- Links the left hinge shaft of a laptop to the lid.
- Datum: hinge axis; x leftward from the lid's centreline, y into the lid, heights from the axis.
- Shaft tail: flat, 4.6 mm high and centred on the axis, x = 94.5 to 113, front face at y = 1.3. Its 1.6 mm holes for 1.5 mm rivets are at x = 97, 101.5, 106 and 110.5.
- Lid seat: 5.1 mm below the axis. It has bosses 3 mm across and 0.9 mm high at (98.5, 11), (109.5, 11) and (107.5, 18.5), threaded M1.6; screw heads are 4.6 mm across.
- A soft earthing pad, 4 x 4 mm, presses up from below at (97, 19.5) and needs bare, lasting contact.
- A rubber line crosses 4.1 mm below the axis, at y = 6.3 to 8.3.
- Worst load: 1.65 N m about the axis, at the lid's open stop.
- One a lid, 200,000 a year.

An upright face for the shaft and a flat foot for the lid make an angle, which a progressive die turns out quickly from 1 mm C45 strip. The rubber line leaves just that thickness above the seat.

The bracket is 18.5 mm wide, as long as the shaft's tail. Across either the four rivet holes or the first two screw holes 12.1 mm of metal remains, so the moment gives at most 1,650 / (12.1 × 1² / 6) = 820 MPa. Soft strip would bend, so it is hardened. Nickel plating then keeps the contact with the earthing pad good.

The inside bend radius is 1.5 mm, and all holes stand at least 1.8 mm clear of the bend. The screw holes are 3.2 mm, a close fit over the bosses, which therefore locate the hinge. As the bosses are lower than the strip, the screw heads clamp the bracket and not the boss. The foot runs to y = 22, to take the third screw and cover the pad.

The model, in FreeCAD:

```python
"""Left bracket.

The origin is on the hinge axis, 128.5 mm left of the lid's centreline.
The constants count x leftward from there; the mirroring at the end makes x run rightward.
"""

import math

import FreeCAD as App
import Part
from FreeCAD import Vector

SHEET = 0.8
PLAY = 0.2
BOND = 0.1
SEAT = 2
BOSS_D = 3
AXIS_Z = 8
STEEL = 1
SHANK = (2.6, 3)
TAIL, TAIL_HEIGHT = (-34, -15.5), 4.6
RIVET_HOLE = 1.6
RIVETS = (-31.5, -27, -22.5, -18)
SCREWS = [(-30, 11), (-19, 11), (-21, 18.5)]
BEND_R, BRACKET_TOE, TOE_R = 1.5, 22, 2
FRAME_Z = SHEET + BOND
SEAT_Z = FRAME_Z + SEAT
BRACKET_Z = SEAT_Z - AXIS_Z
BEND_Y, BEND_Z = SHANK[0] / 2 + STEEL + BEND_R, BRACKET_Z + STEEL + BEND_R
SCREW_HOLE = BOSS_D + PLAY


def point(y, z):
    return Vector(TAIL[0], y, z)


def bend(start, radius, end):
    offset = radius * math.sqrt(0.5)
    return Part.Arc(start, point(BEND_Y - offset, BEND_Z - offset), end).toShape()


outer_foot = point(BEND_Y, BRACKET_Z)
outer_shank = point(SHANK[0] / 2, BEND_Z)
inner_shank = point(SHANK[0] / 2 + STEEL, BEND_Z)
inner_foot = point(BEND_Y, BRACKET_Z + STEEL)
top_outer = point(SHANK[0] / 2, TAIL_HEIGHT / 2)
top_inner = point(SHANK[0] / 2 + STEEL, TAIL_HEIGHT / 2)
toe_bottom = point(BRACKET_TOE, BRACKET_Z)
toe_top = point(BRACKET_TOE, BRACKET_Z + STEEL)

profile = Part.Wire([
    Part.makeLine(toe_bottom, outer_foot),
    bend(outer_foot, BEND_R + STEEL, outer_shank),
    Part.makeLine(outer_shank, top_outer),
    Part.makeLine(top_outer, top_inner),
    Part.makeLine(top_inner, inner_shank),
    bend(inner_shank, BEND_R, inner_foot),
    Part.makeLine(inner_foot, toe_top),
    Part.makeLine(toe_top, toe_bottom),
])
bracket = Part.Face(profile).extrude(Vector(TAIL[1] - TAIL[0], 0, 0))

toe_edges = [
    e for e in bracket.Edges
    if e.BoundBox.YMin > BRACKET_TOE - 0.01 and e.BoundBox.ZLength > STEEL / 2
]
bracket = bracket.makeFillet(TOE_R, toe_edges)
top_edges = [
    e for e in bracket.Edges
    if e.BoundBox.ZMin > TAIL_HEIGHT / 2 - 0.01 and e.BoundBox.YLength > STEEL / 2
]
bracket = bracket.makeFillet(1, top_edges)

screw_holes = [
    Part.makeCylinder(SCREW_HOLE / 2, STEEL, Vector(x, y, BRACKET_Z))
    for x, y in SCREWS
]
rivet_holes = [
    Part.makeCylinder(RIVET_HOLE / 2, STEEL, Vector(x, SHANK[0] / 2, 0), Vector(0, 1, 0))
    for x in RIVETS
]

result = bracket.cut(screw_holes + rivet_holes).mirror(Vector(0, 0, 0), Vector(1, 0, 0))
Part.show(result)
```
